- Upright axle of a wheel that rolls along the side of a pallet load and steers a robot by it. The wheel's height is set by hand.
- Datum: the underside of the clamp that holds the spindle, 211 mm above the floor. Clamp: bore 20.1, 40 mm high, with one M10 screw pressing from the side.
- Wheel: hub 75 mm long on two bearings of 20 mm bore, with a 10 mm sleeve above it.
- The wheel's middle must be settable from 49 to 135 mm below the datum, and must not drop out when the screw is loosened.
- Load at the wheel's middle: 176 N sideways in use, 720 N if the robot stalls against something fixed.
- Stay at least 20 mm off the floor.
- Indoors; 200 a year.

Clamp and bearings both want 20 mm, so the spindle is one plain diameter, 19.96, from bright C45 bar. The worst bending is at the clamp with the wheel at its lowest: 720 N x 135 mm = 97 N m, or 124 MPa, which C45 bears.

Three circlip grooves do the rest. The lowest holds the wheel up. The middle one stops the sleeve, and also meets the clamp's underside at the highest setting. The top one lands on the clamp after 86 mm of drop, so a loosened spindle cannot fall out. The middle groove, 49 mm from the wheel's middle, sees only 35 N m, about 52 MPa on its 19 mm core.

The bar is 292.5 mm long. At the lowest setting, 74 mm still stands above the clamp to take hold of. It is grooved on the lathe, ground and zinc plated.

The part in FreeCAD (millimetres):

```python
"""Feeler spindle."""

import FreeCAD as App
import Part
from FreeCAD import Vector

CIRCLIP = {16: (15.2, 1, 2.2, 3.7), 17: (16.2, 1, 2.3, 3.8), 20: (19, 1.2, 2.6, 4)}  # DIN 471: groove, thickness, width, lugs
LEAD_IN = 0.5
ARM_W = 50
CLAMP = (50, ARM_W, 40)
FEELER_HUB = 75
FEELER_DROP = 86
SPINDLE_TOP = 200
COLLAR_L = 11.5


def groove(d, z):
    """A circlip's groove whose lower flank lies at z."""
    return CIRCLIP[d][0], z, z + CIRCLIP[d][1] + 0.1


def turned(d, start, end, grooves, lead_in=LEAD_IN):
    """A turned piece about z. Ends get a lead-in, circlip grooves stay sharp."""
    r = d / 2
    rim = [(0, start), (r - lead_in, start), (r, start + lead_in)]
    for groove_d, z0, z1 in grooves:
        rim += [(r, z0), (groove_d / 2, z0), (groove_d / 2, z1), (r, z1)]
    rim += [(r, end - lead_in), (r - lead_in, end), (0, end)]
    points = [Vector(x, 0, z) for x, z in rim]
    face = Part.Face(Part.makePolygon(points + points[:1]))
    return face.revolve(Vector(0, 0, 0), Vector(0, 0, 1), 360)


result = turned(
    19.96,
    -COLLAR_L - FEELER_HUB - 6,
    SPINDLE_TOP,
    [groove(20, -COLLAR_L - FEELER_HUB - 1.4), groove(20, -1.3), groove(20, CLAMP[2] + FEELER_DROP)],
)
Part.show(result)
```
